Two keyed pulleys in each robot are held on their shafts by this part, so 240 are needed a year. On the first, the bore's mouth is 16.8 mm wide, the shaft ends 1 mm below the pulley's face, the belt's back runs at 40 mm diameter and must be kept from leaving over that face, and a cover stands 9 mm away. On the second, the mouth is 15.8 mm, the shaft ends 0.5 mm below, and the seat is a recess 96 mm across with 14 mm to the cover. Each shaft has an M5 thread in its end; a 12 mm screw pulls with about 5 kN and must keep at least 6 mm in the shaft. The first pulley's screw has a button head, 2.75 mm high, the second's a cap head, 5 mm high.

One piece does both jobs: it clamps the hub, and on the first pulley it is also the belt's flange.

The diameter comes from the belt. At 43 mm the rim stands about 1.5 mm above the belt's back, and it still drops easily into the 96 mm recess.

The thickness comes from the clamping. The screw pulls in the middle of an unsupported bore about 16 mm wide, so the disc bends. A 1.5 mm flange would guide a belt, but it would carry about seven times the bending stress of the 4 mm disc. With 4 mm, the screw still has 7 mm of thread in one shaft and 7.5 mm in the other. On the first pulley the disc and the button head stand 6.75 mm high, which leaves 2.25 mm to the cover; a cap head would touch it.

The hole is 5.5 mm, a normal M5 clearance. The part is drilled, turned and parted off free-cutting bar, then faced so both sides are flat and parallel.

The part in build123d (millimetres):

```python
"""End washer."""

import math
from build123d import *

LIFT_FLANGE = 43
END_WASHER = (5.5, LIFT_FLANGE, 4)  # on the keyed pulleys; it is the lift pulley's flange too


def front(y=0):
    """A sketch plane with x and z on it, looking toward -y."""
    return Plane.XZ.offset(-y)


def outline(plane, *corners):
    """A closed sketch through corners (u, v), or (u, v, radius) where one is rounded."""
    if sum(a[0] * b[1] - b[0] * a[1] for a, b in zip(corners, corners[1:] + corners[:1])) < 0:
        corners = corners[::-1]
    points, ends, arcs = [Vector(c[0], c[1]) for c in corners], [], []
    for k, (corner, at) in enumerate(zip(corners, points)):
        before, after = (points[k - 1] - at).normalized(), (points[(k + 1) % len(points)] - at).normalized()
        radius, half = corner[2] if len(corner) > 2 else 0, math.acos(max(before.dot(after), -1)) / 2
        ends.append((at + before * radius / math.tan(half), at + after * radius / math.tan(half)))
        arcs.append(radius and Edge.make_three_point_arc(ends[-1][0], at + (before + after).normalized() * radius * (1 / math.sin(half) - 1), ends[-1][1]))
    edges = []
    for k, arc in enumerate(arcs):
        start, end = ends[k][1], ends[(k + 1) % len(ends)][0]
        edges += [arc] * bool(arc) + ([Edge.make_line(start, end)] if (end - start).length > 1e-6 else [])
    return plane * Face(Wire(edges))


def turned(*profile):
    """Half the section of a round piece, from (diameter, z), to revolve about z."""
    return outline(front(), *[(d / 2, *rest) for d, *rest in profile])


def sleeve(bore, diameter, z0, z1):
    return turned((bore, z0), (diameter, z0), (diameter, z1), (bore, z1))


def ring(bore, diameter, length):
    with BuildPart() as part:
        revolve(sleeve(bore, diameter, 0, length), Axis.Z)
    return part.part


result = ring(*END_WASHER)
```
